We need 40,000 terminals a year, two for each small 24 V magnet. Each takes a push-on receptacle for 2.8 x 0.8 mm tabs (IEC 61210), with 50 N on or off, and brings 70 mA to a coil wire on the magnet's far side.

Measure inwards from the plastic face where the bare blade starts; 7.9 mm stands free outside it.
- A steel plate lies between 2.1 and 5.1 mm. Its notch is 3.4 mm wide, and its floor is 1.2 mm below the terminal's mid-plane. Keep 0.75 mm from it.
- An iron leg lies between 8.7 and 24.7 mm, 2.2 mm below the mid-plane.
- A second plate starts at 28.3 mm.

The wire is wrapped on the end and dipped in solder before the plates go on. For the dip, the end must stand at least 3 mm beyond the rest, which reaches to 30.8 mm. Afterwards everything must fit before 28.3 mm and within 8.7 mm below the mid-plane. Plastic surrounds all but the blade.

The end has to be long for the solder bath and short afterwards, so it is a post that folds. Straight, it reaches 34.4 mm, 3.6 mm beyond the rest. Folded at a 1.3 mm mid-line radius, it lies at 26.9 mm and ends 8.1 mm below the mid-plane.

Brass C260, 0.8 mm thick, stamps and folds well, and tin helps both soldering and contact. The blade is 2.8 mm wide, with its tip coined to 10° on both faces over 1 mm so that it enters easily. Its detent hole is 1.7 mm from the tip, within the standard's 1.3 to 1.8 mm, and clears the coined faces by 0.1 mm. At 2.4 mm it would miss the standard by 0.6 mm, and a receptacle's dimple might not engage.

A 1.6 mm neck passes the notch with 0.8 mm below it and 0.9 mm at each side. At 50 N it carries 39 MPa. Behind it the shank widens to 2.8 mm again: its shoulders and a 1.2 mm hole lock it in the plastic. The post is 1.2 mm wide.

CAD program (FreeCAD, mm):

```python
"""Terminal. y = 0 is the plastic face, with inwards negative; z = 0 is the mid-plane.

The post stands straight out, 3.6 mm past all else, to be wrapped and dipped; then it is folded down, as built here.
"""

import FreeCAD as App
import Part
from FreeCAD import Vector
from math import pi

tab_w, tab_l, tab_hole, hole_back, tip_ease = 2.8, 7.9, 1.2, 1.7, 0.4  # hole_back: 1.3 to 1.8, for the receptacle's dimple
tab_t, bevel_l, bevel_h = 0.8, 1, 0.18  # the tip is coined to 10 degrees on both faces
neck_w, neck_y, shank_y, shank_end = 1.6, -1.3, -7, -20  # along the terminal, from the plastic face
anchor_y = -10  # a hole through which the plastic locks the shank against the receptacle's push and pull
post_w, post_l, fold_y, fold_r = 1.2, 6.8, -25.6, 1.3  # wire post, and its fold at half thickness
flat_end = fold_y - pi / 2 * fold_r - post_l


def terminal_outline(end_y):
    """From the post's end at end_y over shank, neck and blade to the tip, and back."""
    edge = [(post_w / 2, end_y), (post_w / 2, shank_end), (tab_w / 2, shank_end), (tab_w / 2, shank_y), (neck_w / 2, shank_y),
            (neck_w / 2, neck_y), (tab_w / 2, neck_y), (tab_w / 2, tab_l - tip_ease), (tab_w / 2 - tip_ease, tab_l)]
    return edge + [(-x, y) for x, y in reversed(edge)]


def polygon_face(points):
    return Part.Face(Part.makePolygon(points + points[:1]))


folded = True

outline = terminal_outline(fold_y if folded else flat_end)
terminal = polygon_face([Vector(x, y, -tab_t / 2) for x, y in outline]).extrude(Vector(0, 0, tab_t))
holes = [Part.makeCylinder(tab_hole / 2, 2 * tab_t, Vector(0, y, -tab_t)) for y in (tab_l - hole_back, anchor_y)]

bevel = polygon_face([
    Vector(-tab_w, tab_l - bevel_l, tab_t / 2),
    Vector(-tab_w, tab_l, tab_t / 2 - bevel_h),
    Vector(-tab_w, tab_l, tab_t / 2),
]).extrude(Vector(2 * tab_w, 0, 0))
bevels = [bevel, bevel.mirror(Vector(0, 0, 0), Vector(0, 0, 1))]

for tool in holes + bevels:
    terminal = terminal.cut(tool)

if folded:
    post_end = polygon_face([
        Vector(-post_w / 2, fold_y, -tab_t / 2),
        Vector(post_w / 2, fold_y, -tab_t / 2),
        Vector(post_w / 2, fold_y, tab_t / 2),
        Vector(-post_w / 2, fold_y, tab_t / 2),
    ])
    fold = post_end.revolve(Vector(0, fold_y, -fold_r), Vector(1, 0, 0), 90)
    post = Part.makeBox(post_w, tab_t, post_l,
                        Vector(-post_w / 2, fold_y - fold_r - tab_t / 2, -fold_r - post_l))
    terminal = terminal.multiFuse([fold, post])

result = terminal.removeSplitter()
Part.show(result)
```
